We need the hinge pin for a folding drone arm. It also sets the hinge's friction. Measure from the near cheek's outer face, inward:

- Near cheek: 8 mm bore. Round the bore its face is stepped down 2 mm, with the step's wall 4.5 mm from the pin's axis.
- From 7 to 31 mm: a fibre washer (5.2 x 10 x 0.5), the arm's 23 mm tongue with a 5.1 mm hole, and a second washer.
- Far cheek: 5.1 mm hole, ending at 38 mm.
- Then disc springs 3.15 mm high when set, with a 5.2 mm bore, and an M5 lock nut 6.2 mm high.

The springs pull with 950 N. That force must squeeze the tongue and washers against the far cheek, not clamp the two cheeks together. The pin must not turn as the arm swings, or the nut's setting will drift. The arm loads it sideways with up to 1,155 N. It lives outdoors. Yearly need: 1,200.

The spring force has to reach the washers without bending the fork. The pin is therefore stepped: a 7.96 mm journal slides in the near cheek's 8 mm bore, and its shoulder presses on the first washer at 7 mm depth. The head stays 0.5 mm off the cheek, so it never takes the force itself.

The head is 12 mm across and 2 mm high, with a flat 4.45 mm from the axis. The flat lies against the cheek's step and stops the pin from turning.

The shank is 5.06 mm, for the 5.1 mm holes. In double shear, 1,155 N gives 1,155 / (2 x 20.1) = 29 MPa. The springs add about 67 MPa of tension in the M5 thread, which runs past the nut by 1.6 mm.

Bending is the harder test. With the load spread evenly over tongue and cheeks, the lever is a quarter of the tongue, the washer and half the far cheek: 5.75 + 0.5 + 3.5 = 9.75 mm. Half the load, 577 N, then gives 5,630 N mm, and on the shank's section modulus of 12.7 mm³ that is about 440 MPa. The springs' pull adds 47 MPa there. Annealed 420 yields at about 345 MPa, so the pin must not be fitted soft.

I turn it from 420 stainless, which resists weather and can be hardened. The shank is then hardened to about 50 HRC, where it yields above 1,000 MPa, and ground, as the arm swings on it.

A wheel can't grind a sharp corner where the shank meets the shoulder at 7 mm, and round a plain shank the washer's bore leaves only 0.07 mm for a radius. So the shank has an undercut there, 1 mm wide and 0.2 mm deep, turned before hardening. Its 0.2 mm radius against the shoulder ends level with the shank, inside the washer's bore. The shear in it is 34 MPa. Bending is milder there than at the middle of the shank: the near cheek bears from 2 to 7 mm, so the lever to the undercut's end is 3.5 mm, and 577 x 3.5 / 9.9 = 204 MPa. The springs' pull adds 56 MPa.

The model, in FreeCAD:

```python
"""Pivot pin. Its journal slides in the near cheek, and the flat of its head keeps it from turning with the arm.
z = 0 is the near cheek's outer face, and inward is -z."""

import FreeCAD as App
import Part
from FreeCAD import Vector

bracket_w = 38
cheek_gap = 24
pivot_d = 5.1
pivot_nut = (5, 8, 4.7, 6.2)
pivot_pin_d = pivot_d - 0.04
journal_d = 7.96
pivot_head = (12, 2)
pivot_flat = 4.45
pivot_undercut = (1, 0.2)  # width and depth, where the grinding wheel runs out at the shoulder
cheek_step = 2
pivot_neck_z, pivot_shoulder_z = 0.5 - cheek_step, (cheek_gap - bracket_w) / 2  # from the near cheek's outer face
pivot_thread_z, pivot_end = -bracket_w - 1.5, -bracket_w - 11


def turned(outline):
    """A round piece from its section: (radius, z) corners."""
    points = [Vector(x, 0, z) for x, z in outline]
    section = Part.Face(Part.makePolygon(points + points[:1]))
    return section.revolve(Vector(0, 0, 0), Vector(0, 0, 1), 360)


thread, r, journal, (head_d, head_h) = pivot_nut[0] / 2, pivot_pin_d / 2, journal_d / 2, pivot_head
top = pivot_neck_z + head_h
undercut_w, undercut_depth = pivot_undercut
pin = turned([(0, pivot_end), (thread - 0.6, pivot_end), (thread, pivot_end + 0.6), (thread, pivot_thread_z + 0.5), (r, pivot_thread_z + 1),
              (r, pivot_shoulder_z - undercut_w), (r - undercut_depth, pivot_shoulder_z - undercut_w + undercut_depth), (r - undercut_depth, pivot_shoulder_z),
              (journal - 0.3, pivot_shoulder_z), (journal, pivot_shoulder_z + 0.3),
              (journal, pivot_neck_z), (head_d / 2, pivot_neck_z), (head_d / 2, top - 0.4), (head_d / 2 - 0.4, top), (0, top)])
# The undercut's corner is round, and stays inside the washer's bore
pin = pin.makeFillet(undercut_depth, [e for e in pin.Edges if isinstance(e.Curve, Part.Circle)
                                      and abs(e.Curve.Center.z - pivot_shoulder_z) < 0.01 and e.Curve.Radius < r])
pin = pin.cut(Part.makeBox(head_d, 2 * head_d, head_h + 2, Vector(-pivot_flat - head_d, -head_d, pivot_neck_z - 1)))

result = pin
Part.show(result)
```
